Rear closure of a tracked carrier's hull, which also carries the units mounted there. Need: 60 a year.

- Datum: y from the middle, z from the ground, in mm.
- It lies on a flat welded 6061 frame: floor member z 381.5 to 441.5, uprights centred at y ±528.5, cross bearer z 975 to 1035. The side walls' outer faces are at y ±550.
- Units outside, with M5 screws from inside and a round tail through the wall:
  - camera (0, 880): screws ±26 across, tail 16
  - isolator (-280, 640): ±39 across, tail 56
  - charge socket (280, 640): ±33 across, tail 40
  - brake resistor, 2.1 kg (0, 510): ±180 across, ±40 up, tail 24
  - two air outlets (±350, 780): ±62 both ways, tail 118
- Shocks of 4 g; IP54 with the units' own gaskets.

Everything that mounts here brings its own flange and gasket, so the wall only has to be flat, tight and light. One laser-cut sheet of 5052-H32, 1.5 mm thick, does this and welds to the frame.

The heaviest unit is the resistor. At 4 g it pulls with 2.1 x 9.81 x 4 = 82 N, shared by four screws, which thin sheet takes.

The sheet is 1,100 mm wide, so it covers the ends of both side walls. It runs from z 381.5 to 1,005 mm. That laps the upper bearer by 30 mm and puts the top weld on the bearer's flat face, away from its round corner.

Screw holes are 5.5 mm for M5, and each tail's hole is 1 mm wider than the tail. The screws therefore place the unit, and its flange covers the gap. All 24 holes are cut with the outline, so their pattern needs no marking out.

The part in CadQuery (millimetres):

```python
"""Rear wall, drawn flat as seen from behind: x is the brief's y, and y is its z."""

import cadquery as cq

CLEARANCE = 380  # under the hull
SIDES = {-1: "left", 1: "right"}
RAIL_LOW = 1005
HULL_Y, SKIN, FLOOR_T = 550, 1.5, 1.5
FLOOR_TOP = CLEARANCE + FLOOR_T
BOX_H = 60
HULL_TOP = RAIL_LOW - BOX_H / 2
UNITS = {
    "Brake resistor": ((400, 110, 60), [(x, y) for x in (-180, 180) for y in (-40, 40)], [], [], 24),
    "Camera": ((70, 60, 40), [(-26, 0), (26, 0)], [], [], 16),
    "Air outlet": ((150, 150, 14), [(x, y) for x in (-62, 62) for y in (-62, 62)], [], [], 118),
    "Isolator": ((96, 72, 14), [(-39, 0), (39, 0)], [], [], 56),
    "Charge socket": ((84, 60, 14), [(-33, 0), (33, 0)], [], [], 40),
}
CARRIED = {
    "Rear wall": [("Camera", 0, 880, 0), ("Isolator", -280, 640, 0), ("Charge socket", 280, 640, 0), ("Brake resistor", 0, 510, 0)] + [("Air outlet", side * 350, 780, 0) for side in SIDES],
}


def drilled(holes, depth):
    """Round holes (x, y, d) as one cutting tool."""
    tool = cq.Workplane("XY")
    for diameter in sorted({d for _, _, d in holes}):
        spots = [(x, y) for x, y, d in holes if d == diameter]
        tool = tool.union(cq.Workplane("XY").pushPoints(spots).circle(diameter / 2).extrude(depth))
    return tool


def unit_holes(sheet):
    """Screw and cable holes for the units that a sheet carries."""
    holes = []
    for name, x, y, turn in CARRIED[sheet]:
        place = cq.Location((x, y, 0), (0, 0, 1), turn)
        for px, py in UNITS[name][1]:
            spot = (place * cq.Location((px, py, 0))).toTuple()[0]
            holes.append((spot[0], spot[1], 5.5))
        holes += [(x, y, UNITS[name][4] + 1)] if UNITS[name][4] else []
    return holes


holes = unit_holes("Rear wall")

wall = (
    cq.Workplane("XY", origin=(0, FLOOR_TOP, 0))
    .box(2 * HULL_Y, HULL_TOP - FLOOR_TOP + BOX_H / 2, SKIN, centered=(True, False, False))
    .cut(drilled(holes, SKIN))
)

result = wall
```
